Each finger of a robot hand is worked by a micro servo through two 0.8 mm cords: one curls the finger, the other stretches it. We need the pulley, 24 a year.

It mounts on the servo's round horn, 12 mm across, with two M2 threads on an 8 mm circle. Measured from the horn's face, both cords leave in one plane 2.5 mm up. They run to guides 7 mm to either side of the axis, so their centre lines should leave at that radius. One cord must give exactly what the other takes in.

The servo turns it through 90° and stalls at 0.7 N·m, which is 100 N in a cord. It runs dry, indoors, and the cords must be replaceable.

Equal take-up on both sides means one round groove for both cords. Its floor is 13.2 mm across, so a 0.8 mm cord's centre runs at 7 mm. The flanges stand 1 mm higher than the cord and slope to a 1.2 mm wide floor, which keeps the cord in the middle of a pulley 5 mm thick.

Both cords are knotted through a single 2.2 mm hole that breaks into the groove, so they can be changed without other parts. A quarter turn moves 11 mm of cord.

Sintered PA12 needs no support under the groove's upper flank. Two 2.3 mm holes take the M2 screws. At stall each screw carries 0.7 / (2 × 0.004) = 88 N. The knot's hole lies between the two, with 2.8 mm of plastic to the nearer one. There is a 3 mm hole on the axis.

The model, in CadQuery:

```python
"""Tendon pulley. Pays out one line as it winds the other in; both are knotted through one hole"""

import cadquery as cq

CLEAR = {2: 2.3, 2.2: 2.5, 2.9: 3.3, 3: 3.4, 3.5: 4, 4: 4.5, 4.8: 5.3, 5: 5.5, 6: 6.6, 8: 9}  # clearance holes
MICRO = dict(taps=2, pcd=8)
TENDON_D = 0.8
PULLEY_R = 7
PULLEY_T = 5
PULLEY_KNOT = 125


def turned(profile):
    """Revolves a profile of (radius, z) about z."""
    return cq.Workplane("XZ").polyline(profile).close().revolve(360, (0, 0), (0, 1))


root, rim = PULLEY_R - TENDON_D / 2, PULLEY_R + 1.4

horn_holes = cq.Workplane("XY").polarArray(MICRO["pcd"] / 2, 0, 360, MICRO["taps"]).circle(CLEAR[2] / 2).extrude(PULLEY_T)
knot_hole = cq.Workplane("XY").polarArray(root - 0.5, PULLEY_KNOT, 360, 1).circle(2.2 / 2).extrude(PULLEY_T)

result = (
    turned([(1.5, 0), (rim, 0), (rim, 1.1), (root, 1.9), (root, PULLEY_T - 1.9), (rim, PULLEY_T - 1.1), (rim, PULLEY_T), (1.5, PULLEY_T)])
    .cut(horn_holes)
    .cut(knot_hole)
)
```
